Please draw the spacer that holds the robot's deck above its base. There are ten on each robot, which makes 2,000 a year.

Below is a 6 mm aluminium lid, its top 273 mm above the ground. Above is a 3 mm steel tray with its underside at 292 mm. An M8 screw passes down through tray, spacer and lid at every place; the holes are 9 mm, or 10.5 mm in the lid at the front two, where a nut is pressed in from below.

The spacer takes the screw's tension, say up to 15 kN. At the rear, a push on the screen adds or removes about 190 N at each one. All ten must be alike in length, or the tall screen leans.

The gap is meant to look like a dark shadow line, and some spacers can be seen in it. Indoors, now and then a splash.

A plain tube 19 mm long fills the gap. With 2,000 a year it pays to turn it from free-cutting bar, 11SMnPb30: drilled, parted off, then faced to length. The facing is what keeps ten posts alike.

The outside is 15 mm and the bore 8.5 mm. The bore leaves the M8 screw 0.25 mm all round, so the post centres itself. The section is 120 mm², so 15 kN of screw tension makes 125 MPa in the steel.

The softer aluminium lid decides the diameter. Round its 10.5 mm holes at the front the post's chamfered end bears on only about 76 mm², or 197 MPa, which a hard aluminium alloy carries. Against that preload the 190 N from the screen hardly counts.

Chamfers of 0.3 mm on the outer edges keep burrs off the seats there. Both ends of the bore have the same chamfer. Left sharp, the bore's edge would lie only 0.25 mm inside that of a 9 mm hole, and the post can sit up to 0.75 mm off centre over it, so a burr there could reach 0.5 mm onto the seat. The chamfers leave each end 98 mm², still more than the 76 mm² that bears at the front. Blackening hides the posts in the shadow line.

The model, in CadQuery:

```python
"""Deck post. z = 0 is its lower end, on the lid, 273 mm above the ground."""

import cadquery as cq

SHELL_TOP = 273
DECK_Z = 292
POST_D = 15
POST_BORE = 8.5

length = DECK_Z - SHELL_TOP

# Outside and bore, both chamfered at each end to keep burrs off the seats.
result = (
    cq.Workplane("XY")
    .circle(POST_D / 2)
    .circle(POST_BORE / 2)
    .extrude(length)
    .faces("<Z or >Z")
    .edges()
    .chamfer(0.3)
)
```
